Each side of a flat transfer cart is closed below the deck by panels that run from mid-length to the end wall, 2965 mm away. This panel meets the deck's underside at 638 mm above the floor and hides support ribs that reach down to 430. A lifting lug 30 mm thick comes through it 1835 mm from mid-length, its nose standing between heights 480.5 and 604.5, flush with the outside. A shackle straddles the nose and needs 90 mm free on either side. A plate of 300 x 170 mm backs the panel there, centred on the nose. When two lugs carry the 7 t cart, each is pulled with 34 kN, most of which goes into the beam behind. The panel stands outdoors at times and gets bumped. The yearly need is 80.

The panel has to close the side, stand up to bumps and let a shackle in. A plain strip of 10 mm S235, laser-cut and painted after welding, is enough, since the beam behind takes most of the lifting force.

It is 2965 long and 228 high, from the deck down to 410 mm. That is 20 mm below the support ribs, so their ends stay hidden.

The shackle needs room on both sides of the lug, so I cut one window of 220 x 125 centred on it. The 30 mm nose parts this into two openings of 95 mm. A single window is one cut, and the nose can enter it from behind as the panel is offered up. Its corners are R5, to avoid a sharp notch beside a loaded lug.

CAD program (FreeCAD, mm):

```python
"""Skirt."""

import FreeCAD as App
import Part
from FreeCAD import Vector

HEIGHT = 650
DECK_T = 12
UNDER = HEIGHT - DECK_T
PLATE_T = 10  # end plates, skirts, ribs
END_X = 2975
INNER_X = END_X - PLATE_T
SKIRT_LOW = 410
POCKET_X, POCKET_Z, POCKET_W, POCKET_H, POCKET_BAR = 1835, 542, 95, 125, 30
POCKET_L = 2 * POCKET_W + POCKET_BAR  # the lifting lug's nose parts it in two

skirt = Part.makeBox(INNER_X, UNDER - SKIRT_LOW, PLATE_T, Vector(0, SKIRT_LOW, 0))

pocket = Part.makeBox(
    POCKET_L,
    POCKET_H,
    PLATE_T + 2,
    Vector(POCKET_X - POCKET_L / 2, POCKET_Z - POCKET_H / 2, -1),
)
corners = [e for e in pocket.Edges if e.BoundBox.ZLength > PLATE_T]
pocket = pocket.makeFillet(5, corners)

result = skirt.cut(pocket)
Part.show(result)
```
